A lit ring on a robot's sloping chest needs a closed middle. Positions are seen square from the front, from the ring's centre.

- The ring's opening is 66 mm wide and 60.8 mm high. Behind it runs a ledge 3 mm wide, just over 3 mm under the skin, to which this part may be fixed.
- The outer face continues the torso's curved surface.
- A round circuit board with the ring's lights stands upright behind. Its front face is 39 mm behind the skin at the centre; its two holes, for screws up to 3 mm, are 14 mm to each side and 16 mm up. This part must carry the board, which is fitted from behind.
- The joint to the ring should look even all round, with nothing touching the ring's edge.
- The board weighs a few tens of grams; there is no other load.
- 1,000 a year.

The disc is seen from close by and also has to hold a board, so it is moulded in ABS with the bosses in one piece.

It is 65.7 mm wide, which leaves an even 0.15 mm to the ring. The wall is 3 mm, so the face comes flush when the disc is bonded to the ledge.

So thin a gap leaves no room for the mark of a gate. The gate therefore sits on a small flat, 0.4 mm deep, on the lower edge. That gives its remains about 0.5 mm before they touch the ring. Across the whole edge the flat would be 11 mm long and show from the front: the joint, which should look even, would open there from 0.15 to 0.55 mm. The flat therefore takes only the rear 2 mm of the edge, with a tunnel gate into it, and the front 1 mm keeps its outline.

Two bosses, 6.5 mm across at their ends, run back to the board. They are cored for 2.9 mm thread-forming screws. The coring also thins the plastic behind the visible face, where solid posts would sink it, but not enough. At its foot a boss is 7.2 mm across and its core 1.85 mm, which leaves a wall of 2.7 mm, about 90% of the face's 3 mm. Above about 60%, sink marks are likely. Each foot therefore has a groove round it in the back of the face, 1 mm deep and 1.5 mm wide, and its core runs about 1 mm into the face. The largest ball that fits into the plastic at a foot is then 3.5 mm across. Without groove and deeper core it would be over 4 mm, and at a boss with a wall of 60% it would be 3.7 mm, so a sink mark is no likelier here than there.

A curved slot and a pinhole, both 1.6 mm wide, go through the lower half.

CAD program (CadQuery, mm):

```python
"""Chest disc, drawn where it sits: x is to the robot's left, y to its rear, z up from the floor. The ring's centre is at x = 0, z = 732, where the skin lies at y = -29.6."""

import math
import cadquery as cq

TORSO = ((420, 62, -57, 14, 80, 2.1, 2.1), (470, 87, -80, 23, 111, 2.1, 2.2), (530, 106, -89, 37, 141, 2.2, 2.2), (600, 120, -78, 57, 167, 2.2, 2.15),
         (680, 126, -53, 82, 183, 2.2, 2.1), (760, 120, -14, 107, 186, 2.2, 2.1), (815, 103, 24, 123, 179, 2.2, 2.1), (850, 81, 55, 132, 170, 2.2, 2.1),
         (872, 58, 81, 136, 162, 2.1, 2.1), (885, 36, 102, 138, 154, 2, 2), (892, 15, 122, 138, 146, 2, 2))
FRONT = -1
WALL = 3  # of the torso and of this disc
LEAN = math.tan(math.radians(1.5))  # draft of a half shell, from its seam
PIN_DRAFT = 0.75
PILOT_DRAFT = 0.55
RING_Z, RING_D, RING_W, RING_TILT = 732, 82, 8, 23
GATE_FLAT, GATE_LIP = 0.4, 1  # off the chest disc's lower edge, so that the gate's vestige stays clear of the ring; and how much of the edge keeps its outline in front of it
SMILE_R, SMILE_SPAN, SMILE_W, DOT_Z, DOT_D = 24, 80, 1.6, 716.5, 1.6  # curved slot and pinhole in the chest disc
BOSS_D, PILOT_D = 6.5, 2.35  # for thread-forming screws of 2.9
FOOT_GROOVE_D, FOOT_GROOVE = 10, 1  # outside and depth of the groove round a boss's foot, which keeps the face from sinking; the core runs as much deeper
RING_BOARD_Y, RING_BOARD_SCREWS = 9, [(-14, 748), (14, 748)]


def row_at(rows, z):
    """The row at any height, on smooth curves through the given ones."""
    steps = [b[0] - a[0] for a, b in zip(rows, rows[1:])]
    k = min(max(sum(r[0] <= z for r in rows) - 1, 0), len(rows) - 2)
    t, h, row = (z - rows[k][0]) / steps[k], steps[k], []
    for column in list(zip(*rows))[1:]:
        rates = [(b - a) / s for a, b, s in zip(column, column[1:], steps)]
        inner = [(p * j + q * i) / (i + j) for p, q, i, j in zip(rates, rates[1:], steps, steps[1:])]
        slopes = [2 * rates[0] - inner[0], *inner, 2 * rates[-1] - inner[-1]]
        row.append((1 + 2 * t) * (1 - t) ** 2 * column[k] + t * (1 - t) ** 2 * h * slopes[k] + t * t * (3 - 2 * t) * column[k + 1] + t * t * (t - 1) * h * slopes[k + 1])
    return row


def half_row(rows, z, side, inset=0):
    """Half width, seam, depth and fullness of the front or rear half, inset deep under the skin."""
    _, _, seam, _, *full = row_at(rows, z)
    near = [(row_at(rows, z + inset * math.sin(a)), inset * math.cos(a)) for a in (map(math.radians, range(-75, 76, 5)) if inset else [0])]
    half = min(r[0] - off for r, off in near)
    depth = min(side * (r[2 + side] - seam) - off for r, off in near)
    return half, seam, depth, full[side > 0]


def oval(half, seam, depth, full, side, z):
    """Half an oval from +x round to -x, beginning at its seam."""
    fine = [(half, 0)]
    for k in range(1, 241):
        c, s = math.cos(k * math.pi / 480), math.sin(k * math.pi / 480)
        r = (abs(c) ** full + s ** full) ** (-1 / full)
        if depth * r * s > 0.1:
            fine.append(((half - LEAN * depth * r * s) * r * c, depth * r * s))
    fine = [cq.Vector(x, seam + side * at, z) for x, at in fine]
    run = [0]
    for a, b in zip(fine, fine[1:]):
        run.append(run[-1] + (b - a).Length)
    right = []
    for k in range(12):
        s = run[-1] * k / 12
        i = sum(r <= s for r in run) - 1
        right.append(fine[i] + (fine[i + 1] - fine[i]) * ((s - run[i]) / (run[i + 1] - run[i])))
    way = (fine[1] - fine[0]).normalized() * (run[-1] / 12)
    points = [*right, fine[-1], *(cq.Vector(-p.x, p.y, z) for p in right[::-1])]
    return cq.Edge.makeSpline(points, tangents=[way, cq.Vector(way.x, -way.y, 0)], parameters=list(range(25)), scale=False)


def half_body(rows, levels, side, inset):
    """All of the front or rear half that lies more than inset under the skin."""
    curves = [oval(*half_row(rows, z, side, inset), side, z) for z in levels]
    wires = [cq.Wire.assembleEdges([c, cq.Edge.makeLine(c.endPoint(), c.startPoint())]) for c in curves]
    return cq.Workplane(obj=cq.Solid.makeLoft(wires))


def skin_y(rows, side, x, z):
    """Where the skin lies, seen from the front or from behind."""
    half, seam, depth, full = half_row(rows, z, side)
    at = depth
    for _ in range(6):
        at = depth * (1 - (abs(x) / (half - LEAN * at)) ** full) ** (1 / full)
    return seam + side * at


def cone(at, way, d, length, draft=PIN_DRAFT):
    """A drafted pin, d across at its tip, growing along way."""
    return cq.Solid.makeCone(d / 2, d / 2 + length * math.tan(math.radians(draft)), length, cq.Vector(*at), cq.Vector(*way))


def pilot(mouth, way, depth):
    """A cored hole for a thread-forming screw, narrowing from its mouth."""
    return cq.Solid.makeCone(PILOT_D / 2, PILOT_D / 2 - depth * math.tan(math.radians(PILOT_DRAFT)), depth, cq.Vector(*mouth), cq.Vector(*way))


def screw_bosses(rows, side, spots, deepest=30):
    """Bosses at (x, z, y of the end) with their pilot holes, cored into the wall."""
    reach = [abs(skin_y(rows, side, x, z) - y) for x, z, y in spots]
    return ([cone((x, y, z), (0, side, 0), BOSS_D, length + 8) for (x, z, y), length in zip(spots, reach)],
            [pilot((x, y - side * 0.1, z), (0, side, 0), min(length - WALL - 0.4 + FOOT_GROOVE, deepest)) for (x, z, y), length in zip(spots, reach)])


def ring_prism(d, draft=1):
    """What a circle on the sloping chest covers, seen from the front; it widens rearward by its draft."""
    y = skin_y(TORSO, FRONT, 0, RING_Z)
    tilted = d / 2 * math.cos(math.radians(RING_TILT))
    front, rear = (depth * math.tan(math.radians(draft)) for depth in (-45, 55))
    return (
        cq.Workplane("XZ", origin=(0, y - 45, RING_Z))
        .ellipse(d / 2 + front, tilted + front)
        .workplane(offset=-100)
        .ellipse(d / 2 + rear, tilted + rear)
        .loft()
    )


def chest(inset):
    return half_body(TORSO, tuple(range(RING_Z - 60, RING_Z + 61, 20)), FRONT, inset)


def smile_point(r, angle):
    """A point of the curved slot, at an angle from its lowest point."""
    a = math.radians(angle)
    return r * math.sin(a), RING_Z - 1 - r * math.cos(a)


posts, pilots = screw_bosses(TORSO, FRONT, [(x, z, RING_BOARD_Y) for x, z in RING_BOARD_SCREWS])
disc = chest(0).intersect(ring_prism(RING_D - 2 * RING_W - 0.3, -1)).cut(chest(WALL))

gate = cq.Workplane("XY").box(20, 60, 2 * GATE_FLAT, centered=False).translate((-10, -60, disc.val().BoundingBox().zmin - GATE_FLAT))
disc = disc.cut(chest(GATE_LIP).intersect(gate))

groove_floor = chest(WALL - FOOT_GROOVE)
for x, z in RING_BOARD_SCREWS:
    groove = cone((x, skin_y(TORSO, FRONT, x, z) - 4, z), (0, 1, 0), FOOT_GROOVE_D, 15)  # the bosses fill their middles
    disc = disc.cut(groove_floor.intersect(groove))

boss_floor = chest(WALL / 2)
for post in posts:
    disc = disc.union(boss_floor.intersect(post))
for hole in pilots:
    disc = disc.cut(hole)

outer, inner, end = SMILE_R + SMILE_W / 2, SMILE_R - SMILE_W / 2, SMILE_SPAN / 2
smile = (
    cq.Workplane("XZ", origin=(0, -70, 0))
    .moveTo(*smile_point(outer, -end))
    .threePointArc(smile_point(outer, 0), smile_point(outer, end))
    .tangentArcPoint(smile_point(inner, end), relative=False)
    .threePointArc(smile_point(inner, 0), smile_point(inner, -end))
    .tangentArcPoint(smile_point(outer, -end), relative=False)
    .close()
    .extrude(-50)
)
dot = cq.Workplane("XZ", origin=(0, -70, 0)).moveTo(0, DOT_Z).circle(DOT_D / 2).extrude(-50)

result = disc.cut(smile).cut(dot)
```
